Two bars per aircraft, 80 a year, tie the front and rear legs of a drone's landing frame together.

Datum: the floor below the aircraft's centre, y fore and aft, z up. The bar's axis lies at x = 253, z = 478. The legs are 30 mm square tubes that lean inward toward the top, 11° from upright when seen from the front. On the bar's axis their facing sides stand at y = ±255.2. Those faces slope 10° from upright, seen from the side, and 2° from square, seen from above. The joints are welded all round.

A battery cage's floor passes over the bar at z = 490.5 and may touch it. A 3 mm gusset is welded to its inner side at each end.

When the aircraft lands hard, each leg tries to splay. The leg above the joint shares the moment; reckon with 88 N·m at the bar's end, in the upright plane. It stands in the open, in rain and spray.

With the axis at 478 and the cage floor at 490.5, the bar can be 25 mm high at most. I use all of it: square tube 25 × 25 × 2 in 6061-T6. At mid-height it leaves 2.8 mm of leg face on each side for the weld. The legs lean 11° sideways, though, so only 0.35 mm is left at the bar's outer top and inner bottom corners. A fillet has no room there: toward those two corners the weld must go right through the bar's 2 mm wall.

The section modulus is 1,308 mm³, so 88 N·m gives 67 MPa at the joint. Welded 6061 yields at about 110.

Sawn stock is enough, since only the ends need work. On its axis the bar is 510.5 long. Each end is cut to the leg's face, 10° one way and 2° the other, so the weld has no gap to fill.

Welding closes both ends. A 3 mm hole in the middle of the underside lets hot gas out while welding and drains water later. The bar is powder-coated with the finished frame.

The model, in CadQuery:

```python
"""Side bar. Its z runs along the bar, x points up and y outward; the origin is the middle of the bar's axis."""

import math
import cadquery as cq

LEG_TOP, LEG_FOOT = cq.Vector(208, 228, 711), cq.Vector(338, 350, 42)
LEG_W, BAR_W, BAR_Z = 30, 25, 478
BAR_WALL = 2
WELD_VENT = 3  # the bar is welded shut, and vents and drains downward
LEG = LEG_TOP - LEG_FOOT
SIDE_LEAN = math.atan2(-LEG.x, LEG.z)
FORE_LEAN = math.atan2(-LEG.y, math.hypot(LEG.x, LEG.z))
CORNER = LEG_FOOT + LEG * ((BAR_Z - LEG_FOOT.z) / LEG.z)
SIDE_HALF = CORNER.y - LEG_W / 2 / math.cos(FORE_LEAN)


def square_tube(width, wall, start, end, cuts):
    """A tube along z; each cut is (mitre, bevel), the slopes of an end along x and y."""
    tube = (
        cq.Workplane("XY", origin=(0, 0, start - width))
        .rect(width, width)
        .rect(width - 2 * wall, width - 2 * wall)
        .extrude(end - start + 2 * width)
    )
    for z, (mitre, bevel), keep_top in zip((start, end), cuts, (True, False)):
        plane = cq.Plane(origin=(0, 0, z), normal=(-math.tan(mitre), -math.tan(bevel), 1))
        tube = tube.copyWorkplane(cq.Workplane(plane)).split(keepTop=keep_top, keepBottom=not keep_top)
    return tube


def leg_plane(fore):
    """A right-hand leg's own axes: fore is -1 in front and 1 behind."""
    return cq.Plane(
        origin=(LEG_FOOT.x, fore * LEG_FOOT.y, LEG_FOOT.z),
        xDir=(math.cos(SIDE_LEAN), 0, math.sin(SIDE_LEAN)),
        normal=(LEG.x, fore * LEG.y, LEG.z),
    )


def side_bar_cuts():
    face = leg_plane(1).yDir
    return [(end * math.atan(face.z / face.y), end * math.atan(face.x / face.y)) for end in (1, -1)]


bar = square_tube(BAR_W, BAR_WALL, -SIDE_HALF, SIDE_HALF, side_bar_cuts())
vent = cq.Workplane("YZ").circle(WELD_VENT / 2).extrude(-BAR_W)

result = bar.cut(vent)
```
